Base of a 2.5 kg robot vacuum; 50,000 a year. Datum: the floor under the centre, x left, y rearward, z up, mm. Stay inside a 330 circle and 11 above the floor.

Neighbours:
- Caster: 5 stem at y -116.5, turning in a 50 well.
- Tyres, 65 across and 15 wide: x ±87, y 51.
- Brush-drive bosses, 11.4: (±111, -75). The drives' ears lie at z 34.8, for 2.2 screws at (130.9, -67.2), (100.1, -31.3), (-91.1, -67.2) and (-121.9, -31.3).
- Floor sensors, 27.4 x 8.4: (±63, -132), turned ±25.5 degrees, and (±150.5, 27.7), turned 90.
- Charging plates, 40 x 33: (±48.4, -113).
- Roller head, 166 wide: lowered in from above, swinging on 4.4 trunnions at y -106, z 24.
- Drawer, 125 wide and 133 at its tail: enters from the rear, its rails' undersides at z 30.
- Shell bosses for 2.9 screws, ending at z 52: (±32.7, -134), (±98, -91.4), (±130, -19.4), (±92.2, 108.2). Screws come from below.
- Wheel housings: ears, 10 across, stand at z 14 round bosses for 2.9 screws: (±135.4, 44), (±70.8, 20.5), (±70.8, 68). Their covers fill the openings beside the tyres.
- Board tray: caps the trunnions. 2.9 screws from above at (±90, -113) and (-90, -26), z 28; one from below at (72.5, -17.4), z 17.
- Battery, 134 long, 19 wide and 38 high: lies across at y -108, its underside at z 32.4.
- Power switch for a 19.2 x 13 hole, under a cap of 23.4 x 17.4 x 6.6: (-90, 95.8), flush with the underside.
- Bumper: its middle tab, 10.6 wide, reaches under the front edge to y -149.6 and moves 4 rearward.

A wall hit sends 120 N through the shell into this part.

So many seats in one piece, at this volume, call for an ABS injection moulding. The floor is 3 mm thick. It lies at 11 mm under the wheels and steps up to 18 mm beside the nose.

The shell's screws sit in eight hollow towers, 11.4 mm outside and 7.4 mm inside at the foot, closed 2 mm below their tops. Short screws then reach bosses at 52 mm. If the towers share the 120 N, each takes 15 N at 38 mm above the floor, about 5 MPa at its foot. The power switch's recess opens the foot of one tower, at (-92.2, 108.2), up to 17.6 mm; the recess's 2 mm walls and roof brace it there.

The walls beside the roller head end at the trunnions' height, so the head drops into open half-round saddles. The walls of the drawer's bay end at 30 mm and serve as its rails. The caster's well has a roof with a boss that grips the stem.

A rim round the rear, tied to the floor by ribs, stiffens the edge that the bay cuts open. Walls lean 0.6 degrees for the tool. Six of the towers, the battery's cradles and the walls of bay, roller head and caster meet the floor in 1 mm rounds, the ribs in 0.6 mm ones. The other two towers, the screw bosses, the sensors' frames and the switch's box are drawn with sharp feet; round these by 0.5 mm in the tool, but the wheel housings' six bosses by 0.2 mm, which is all that the ears round them leave room for.

The model, in build123d:

```python
"""Chassis."""

import math
from build123d import *

WALL = 2
THIN = 1.8  # each of the two ears stacked at a brush drive's screw
DRAFT = 0.6
PIN_DRAFT = 0.75
COVE = 1
RIB_COVE = 0.6
SMALL_PILOT = 1.8
SMALL_BOSS = 5
PILOT = 2.35
CLEAR = 3.2
BOSS = 6
SIDES = (1, -1)  # left, right
BODY_R = 165
SKIRT_Z, SHELF_Z, BELLY_Z = 19, 18, 11
FLOOR_T = 3
FLOOR_Z, SHELF_TOP = BELLY_Z + FLOOR_T, SHELF_Z + FLOOR_T
BELLY_R, CHASSIS_R, POD_R = 150, 162.5, 141
NOSE_R, NOSE_TOP = 153, 26
COAMING_R, COAMING_TOP, COAMING_Y = 161.6, 44, 50  # the chassis's rear rim, inside the shell
GAP_SLANT = math.tan(math.radians(21))
SHELL_END_Y = 9.5
STEP_Y, STEP_X, RAMP = -18, 133, 4
TOWERS = [(s * x, y) for x, y in ((32.7, -134), (98, -91.4), (130, -19.4), (92.2, 108.2)) for s in SIDES]
TOWER_D, TOWER_BORE, TOWER_TOP = 11.4, 7.4, 52
POD = [(57, -94.5), (74.5, -103), (74.5, -117), (81, -127), (95, -160)]
WELL_X, WELL_REAR, WELL_FRONT, BULKHEAD_TOP = 83, -12, -111, 18
NOSE_NOTCH, NOSE_NOTCH_ANGLE = (14, 3.5, 1.2), 49.5  # along the shelf's edge, into it, deep; degrees from the front
MOP_SLOT = (70, 74.5, 27, 48)
CASE_W = 17.4
BUSH_BOSS = 11.4
HOOD_EARS, HOOD_EAR_D, HOOD_EAR_Z = ((135.4, 44), (70.8, 20.5), (70.8, 68)), 10, 22
COVER_SEAT = FLOOR_Z + 2
TYRE_SLOT = (77, 98.5, 11.5, 87)
BRUSH_X = 111
BRUSH_Y = -75
SIDE_HEADING = 74
SIDE_EARS = ((13, -17), (39, 22.5))  # along and across the train
SIDE_TOP = SHELF_TOP + CASE_W
CASTER_Y = -116.5
CASTER_WELL_R = 25
CASTER_ROOF = 28.5
STEM_D = 5
STEM_TOP = 32.8
HEAD_PIVOT = (-106, 24)
HEAD_TRUNNION_D = 4.4
TRAY_EARS, TRAY_SCREW, TRAY_SEAT = ((90, -113), (-90, -113), (-90, -26)), (72.5, -17.4), 17
BIN_FRONT = -8.7
BIN_FLARE = (79, 84)
BAY_X, BAY_REAR_X, RAIL_Z = 63.2, 67.5, (30, 33.3)
PACK_Y = -108
PACK_Z = 32.4
CRADLE_X, CRADLE_D = 47, 19.4
PLATE_X = 48.4
PLATE_Y = -113
PLATE_L = 40
PLATE_TAB = 6
TAG_Y = 5.2
TAG_W = 2.8
CLIFFS = ((63, -132, 25.5), (-63, -132, -25.5), (150.5, 27.7, 90), (-150.5, 27.7, -90))  # x, y, turn
CLIFF_WINDOW = (27.4, 8.4)
CLIFF_SCREW = 9.5
ROCKER, ROCKER_CUT, ROCKER_SEAT = (-90, 95.8), (19.2, 13), 17.6


def shape(*corners):
    """A polygon; a third number rounds that corner."""
    with BuildSketch() as sketch:
        Polygon(*[c[:2] for c in corners], align=None)
        for x, y, radius in (c for c in corners if len(c) > 2 and c[2]):
            fillet(sketch.vertices().sort_by_distance((x, y, 0))[0], radius)
    return sketch.sketch


def both_sides(half):
    """Corners on the left, then their mirror images."""
    return [*half, *[(-c[0], *c[1:]) for c in reversed(half)]]


def rect(x0, x1, y0, y1, radius=0):
    return shape((x0, y0, radius), (x1, y0, radius), (x1, y1, radius), (x0, y1, radius))


def centred(at, length, width, radius=0):
    return rect(at[0] - length / 2, at[0] + length / 2, at[1] - width / 2, at[1] + width / 2, radius)


def discs(places, d):
    with BuildSketch() as sketch:
        with Locations(*places):
            Circle(d / 2)
    return sketch.sketch


def grown(sketch, by, kind=Kind.INTERSECTION):
    with BuildSketch() as bigger:
        add(sketch)
        offset(amount=by, kind=kind)
    return bigger.sketch


def drafted(sketches, z0, z1, draft=DRAFT, on=Plane.XY):
    """Solids that have the outline at z0 and narrow toward z1 (or spread, with a negative draft)."""
    solids, way = [], math.copysign(1, z1 - z0)
    for sketch in sketches if isinstance(sketches, list) else [sketches]:
        for face in sketch.faces():
            solid = Solid.extrude(face.moved(Pos(0, 0, z0)), (0, 0, z1 - z0))
            if draft:
                sides = [f for f in solid.faces() if abs(f.normal_at().Z) < 0.5]
                solid = solid.draft(sides, Plane((0, 0, z0), z_dir=(0, 0, way)), draft)
            solids.append(solid.moved(on.location))
    return solids


def pad(sketches, z0, z1, draft=DRAFT, on=Plane.XY):
    add(drafted(sketches, z0, z1, draft, on))


def pocket(sketches, z0, z1, draft=DRAFT, on=Plane.XY):
    add(drafted(sketches, z0, z1, draft, on), mode=Mode.SUBTRACT)


def pierce(sketches, z0, z1, on=Plane.XY):
    pocket(sketches, z0, z1, 0, on)


def cored(places, d, mouth, end, on=Plane.XY):
    """Holes on tapered pins, which have the diameter d 4 mm inside the mouth."""
    pocket(discs(places, d + 0.1), mouth, end, PIN_DRAFT, on)


def trim(sketch, z0, z1, draft=DRAFT, on=Plane.XY):
    add(drafted(sketch, z0, z1, draft, on), mode=Mode.INTERSECT)


def cove(builder, radius=COVE, where=lambda x, y, z: True):
    """Rounds the corners in which the last feature meets the rest; where: which of them, by their middles."""
    fillet(builder.edges(Select.NEW).filter_by(lambda edge: where(*edge @ 0.5)), radius)


def spun(*corners, start=90, arc=360, at=(0, 0, 0)):
    """The solid that a profile of (radius, z) sweeps about z."""
    section = Plane.XZ.rotated((0, 0, start)) * shape(*corners).face()
    return Solid.revolve(section, arc, Axis.Z).moved(Pos(*at))


def ruled(*stations, on=Plane.XY):
    """A loft with straight sides through (sketch, z) stations."""
    return Solid.make_loft([s.face().outer_wire().moved(on.location * Pos(0, 0, z)) for s, z in stations], ruled=True)


def cliff_place(x, y, turn):
    return Pos(x, y) * Rot(0, 0, turn)


ALONG_X = Plane.YZ


def belly(inset, top):
    """The rear underside, raised by inset."""
    def plan(lean, ramp):
        x, y = STEP_X + ramp - 0.6 * inset, SHELL_END_Y + inset - lean
        front = STEP_Y - ramp + 0.6 * inset
        return shape(*both_sides([(x, front), (x, y - (BODY_R - x) * GAP_SLANT), (175, y + 10 * GAP_SLANT), (175, 175)]))

    rise = SHELF_Z - BELLY_Z
    with BuildPart() as solid:
        add(spun((0, BELLY_Z + inset), (BELLY_R - 0.3 * inset, BELLY_Z + inset, 0 if inset else 12), (CHASSIS_R - 0.3 * inset, SKIRT_Z + inset), (CHASSIS_R - 0.3 * inset, top), (0, top)))
        add(ruled((plan(0, -RAMP / rise), BELLY_Z + inset - 1), (plan(0.2, RAMP * (rise + 1) / rise), SHELF_Z + inset + 1), (plan(0.2, RAMP * (rise + 1) / rise), top + 1)), mode=Mode.INTERSECT)
    return solid.part


def pod(inset, top):
    """The nose, which carries the caster and the charging plates, raised by inset."""
    plan = shape(*both_sides(POD))
    with BuildPart() as solid:
        add(spun((0, BELLY_Z + inset), (POD_R - 0.3 * inset, BELLY_Z + inset, 0 if inset else 10), (POD_R + 11 - 0.3 * inset, SHELF_Z + inset + 0.7), (POD_R + 11 - 0.3 * inset, top), (0, top)))
        trim(grown(plan, -inset) if inset else plan, BELLY_Z - 1, top + 1, -1)
    return solid.part


def side_place(side):
    """A side gearcase: its output on the origin, its train along x."""
    return Pos(side * BRUSH_X, BRUSH_Y) * Rot(0, 0, SIDE_HEADING)


def plate_place(side):
    return Pos(side * PLATE_X, PLATE_Y) * Rot(0, 0, 90 - 90 * side)


def spot(place, x, y):
    return tuple((place * Pos(x, y)).position)[:2]


def cover_plan(side):
    corners = [(95.3, -14), (124.5, -14), (131.2, -7.3), (131.2, 76.4, 4), (120, 76.4), (120, 88, 2), (104, 88, 2), (104, 76.4), (TYRE_SLOT[1], 76.4), (TYRE_SLOT[1], TYRE_SLOT[2]), (95.3, TYRE_SLOT[2])]
    return shape(*[(side * c[0], *c[1:]) for c in corners])


def well_plan():
    return shape(*both_sides([(57.1, -94.1), (74.9, -102.7), (74.9, WELL_FRONT), (WELL_X, WELL_FRONT), (WELL_X, WELL_REAR)]))


def bay_plan(more=0):
    return shape(*both_sides([(BAY_X + more, BIN_FRONT - 0.8 - more), (BAY_X + more, BIN_FLARE[0] - 1 - more / 2), (BAY_REAR_X + more, BIN_FLARE[1] - 1 - more / 2), (BAY_REAR_X + more, 143 if more else 175)]))


SIDE_BOSSES = [spot(side_place(s), *ear) for s in SIDES for ear in SIDE_EARS]
CLIFF_BOSSES = [spot(cliff_place(*c), 0, CLIFF_SCREW) for c in CLIFFS]
HOOD_BOSSES = [(s * x, y) for s in SIDES for x, y in HOOD_EARS]
SIDE_EAR_Z = SIDE_TOP - 2 * THIN
ROCKER_RECESS = (ROCKER[0] - 12.2, ROCKER[0] + 12.2, TYRE_SLOT[3] - 0.2, ROCKER[1] + 9.4)


def chassis_ribs(side):
    """They tie the rear rim to the floor and the bay."""
    runs = ((133, 56), (133, 72), (106, 92), (69, 110), (69, 128))  # from x, at y
    return [rect(side * x, side * math.sqrt((COAMING_R - 1.3) ** 2 - y**2), y - 1, y + 1) for x, y in runs]


pivot_z, cradle_z = HEAD_PIVOT[1], PACK_Z + CRADLE_D / 2
with BuildPart() as envelope:
    pad(discs([(0, 0)], 2 * NOSE_R), SHELF_Z, 60, 0)
    add([belly(0, 30), pod(0, 30)])
with BuildPart() as chassis:
    pad(centred((0, 0), 340, 340), BELLY_Z - 1, SHELF_TOP, 0)
    add([belly(FLOOR_T, 30), pod(FLOOR_T, 30)], mode=Mode.SUBTRACT)
    fillet(chassis.edges().filter_by_position(Axis.Z, FLOOR_Z - 0.1, FLOOR_Z + 0.1).filter_by_position(Axis.Y, POD[1][1] - 3, POD[0][1]), FLOOR_T / 2)  # behind the nose
    base = BELLY_Z + 1
    pad(discs(TOWERS, TOWER_D), base, TOWER_TOP)
    cove(chassis, where=lambda x, y, z: abs(y) > 30)  # the step in the floor braces the other two
    pad(bay_plan(2.3), base, RAIL_Z[0])  # the bin slides on these walls
    cove(chassis, where=lambda x, y, z: abs(x) > BAY_X and y < 143)
    pierce(discs(HOOD_BOSSES, HOOD_EAR_D + 0.4), FLOOR_Z, FLOOR_Z + COVE)  # the wheel housings' ears stand on the floor
    pad([rect(s * WELL_X - s, s * (WELL_X + 2.2), WELL_FRONT - 2, WELL_REAR + 2) for s in SIDES], base, pivot_z)
    cove(chassis, where=lambda x, y, z: abs(x) > WELL_X + 2)
    pad(rect(-WELL_X, WELL_X, WELL_REAR - 1, WELL_REAR + 2), base, BULKHEAD_TOP)
    r, roof = CASTER_WELL_R + 2.2, CASTER_ROOF + WALL
    add(spun((0, base), (r + 1.5, base), (r + 1.5, FLOOR_Z), (r, FLOOR_Z, COVE), (r - 0.2, roof), (0, roof), at=(0, CASTER_Y, 0)))
    pad(discs([(0, CASTER_Y)], STEM_D + 5), CASTER_ROOF, STEM_TOP)
    cove(chassis)
    pad(rect(-9.5, 9.5, -NOSE_R, -141.5), base, SHELF_TOP)
    pad([cliff_place(*c) * centred((0, 0), CLIFF_WINDOW[0] + 3.4, CLIFF_WINDOW[1] + 3.4) for c in CLIFFS], base, NOSE_TOP)
    pad(discs(CLIFF_BOSSES, SMALL_BOSS), base, NOSE_TOP)
    pad(discs(SIDE_BOSSES, SMALL_BOSS), base, SIDE_EAR_Z)
    pad(discs(HOOD_BOSSES, BOSS), base, HOOD_EAR_Z)
    pad(discs(TRAY_EARS, BOSS), base, 28)
    pad(rect(ROCKER_RECESS[0] - WALL, ROCKER_RECESS[1] + WALL, TYRE_SLOT[3], ROCKER_RECESS[3] + WALL), base, ROCKER_SEAT + WALL)
    pad(rect(ROCKER_RECESS[0] - WALL, -TYRE_SLOT[1], 76, TYRE_SLOT[3] + 1), base, COVER_SEAT - 0.1)  # the wheel housing backs this tongue of the floor
    pad([centred((s * CRADLE_X, PACK_Y), 2.2, CRADLE_D + 5.4) for s in SIDES], base, cradle_z + 1.5)
    cove(chassis)
    add(envelope.part, mode=Mode.INTERSECT)
    rim = [(COAMING_R - 2.5, SHELF_TOP - 1.5), (COAMING_R, SHELF_TOP - 1.5), (COAMING_R - 0.25, COAMING_TOP), (COAMING_R - 2.25, COAMING_TOP)]
    with BuildPart(mode=Mode.PRIVATE) as coaming:
        add(spun(*rim, start=0, arc=180))
        trim(rect(BAY_REAR_X + 2.6, 170, COAMING_Y, 170), BELLY_Z, 60)
    add([coaming.part, coaming.part.mirror(Plane.YZ)])
    add([rib & envelope.part for s in SIDES for rib in drafted(chassis_ribs(s), base, 30)])
    cove(chassis, RIB_COVE, lambda x, y, z: z < 29.9)
    nose = [(NOSE_R - 3.4, SHELF_TOP), (NOSE_R - 3.4, SHELF_TOP - 1), (NOSE_R - 0.1, SHELF_TOP - 1), (NOSE_R - 0.2, NOSE_TOP), (NOSE_R - 2.1, NOSE_TOP), (NOSE_R - 2.2, SHELF_TOP, COVE)]
    add(spun(*nose, start=179.5, arc=181))
    # openings
    pocket(well_plan(), BELLY_Z - 1, 40, -DRAFT)
    pocket(bay_plan(), BELLY_Z - 1, 40, -DRAFT)
    pierce(rect(-BAY_X, BAY_X, WELL_REAR - 1, BIN_FRONT), BULKHEAD_TOP, 40)
    for s in SIDES:
        pierce([grown(cover_plan(s), 0.2), rect(s * TYRE_SLOT[0], s * (TYRE_SLOT[1] + 1), *TYRE_SLOT[2:]), rect(s * MOP_SLOT[0], s * MOP_SLOT[1], *MOP_SLOT[2:])], BELLY_Z - 1, COVER_SEAT + 1)
    pocket(rect(*ROCKER_RECESS), BELLY_Z - 1, ROCKER_SEAT)  # the switch lies flush, where no sill can turn it off
    pocket(rect(ROCKER_RECESS[0] - 4, ROCKER_RECESS[0] - 1.6, TYRE_SLOT[3] - 1, TYRE_SLOT[3] + 1.2), FLOOR_Z, ROCKER_SEAT + WALL + 1, -DRAFT)  # the wheel cover's corner passes here
    pierce(centred(ROCKER, *ROCKER_CUT), BELLY_Z, ROCKER_SEAT + WALL + 1)
    pocket(discs(TOWERS, TOWER_BORE), BELLY_Z - 1, TOWER_TOP - WALL)
    add(spun((0, BELLY_Z - 1), (CASTER_WELL_R + 0.1, BELLY_Z - 1), (CASTER_WELL_R - 0.1, CASTER_ROOF, COVE), (0, CASTER_ROOF), at=(0, CASTER_Y, 0)), mode=Mode.SUBTRACT)
    pocket(rect(-13.5, 13.5, -100, -90), BELLY_Z - 1, CASTER_ROOF)
    pocket(rect(-7.5, 7.5, -160, -143.4), BELLY_Z - 1, SHELF_Z)  # the bumper's middle tab runs here
    pocket([cliff_place(*c) * centred((0, 0), CLIFF_WINDOW[0] + 0.3, CLIFF_WINDOW[1] + 0.3) for c in CLIFFS], BELLY_Z - 1, NOSE_TOP + 1)
    pierce(discs([(s * BRUSH_X, BRUSH_Y) for s in SIDES], BUSH_BOSS + 0.4), BELLY_Z, SHELF_TOP + 1)
    slots = [rect(e * (PLATE_L / 2 - 1.1), e * (PLATE_L / 2 + 0.3), -PLATE_TAB / 2 - 0.2, far + 0.2) for e, far in ((-1, PLATE_TAB / 2), (1, TAG_Y + TAG_W / 2))]
    pierce([plate_place(s) * slot for s in SIDES for slot in slots], BELLY_Z - 1, FLOOR_Z + 1)
    along, into, deep = NOSE_NOTCH
    pierce([Rot(0, 0, s * NOSE_NOTCH_ANGLE) * centred((0, -NOSE_R), along, 2 * into) for s in SIDES], SHELF_Z - 1, SHELF_Z + deep)
    # ledge for the tray's rear screw, saddles and pilots
    pad(rect(TRAY_SCREW[0] - 6, WELL_X + 1, TRAY_SCREW[1] - 3.8, WELL_REAR + 1), TRAY_SEAT - WALL, TRAY_SEAT, 0)
    for s in SIDES:
        pierce(discs([HEAD_PIVOT], HEAD_TRUNNION_D + 0.4), s * (WELL_X - 2), s * (WELL_X + 3), ALONG_X)
    mouth = Pos(PACK_Y, cradle_z) * shape(*both_sides([(CRADLE_D / 2, 0), (CRADLE_D / 2 + 1.4, 2)]))
    pierce([discs([(PACK_Y, cradle_z)], CRADLE_D), mouth], -CRADLE_X - 3, CRADLE_X + 3, ALONG_X)
    pierce(discs(TOWERS, CLEAR), TOWER_TOP - 3, TOWER_TOP + 1)
    pierce(discs([TRAY_SCREW], CLEAR), BELLY_Z, TRAY_SEAT + 1)
    pierce(discs([(0, CASTER_Y)], STEM_D - 0.04), CASTER_ROOF - 1, STEM_TOP + 1)  # the stem's knurl bites here
    cored(CLIFF_BOSSES, SMALL_PILOT, NOSE_TOP, FLOOR_Z + 3)
    cored(SIDE_BOSSES, SMALL_PILOT, SIDE_EAR_Z, SHELF_TOP + 2)
    cored(HOOD_BOSSES, PILOT, HOOD_EAR_Z, FLOOR_Z)
    cored(TRAY_EARS, PILOT, 28, SHELF_TOP - 1.2)

result = chassis.part
```
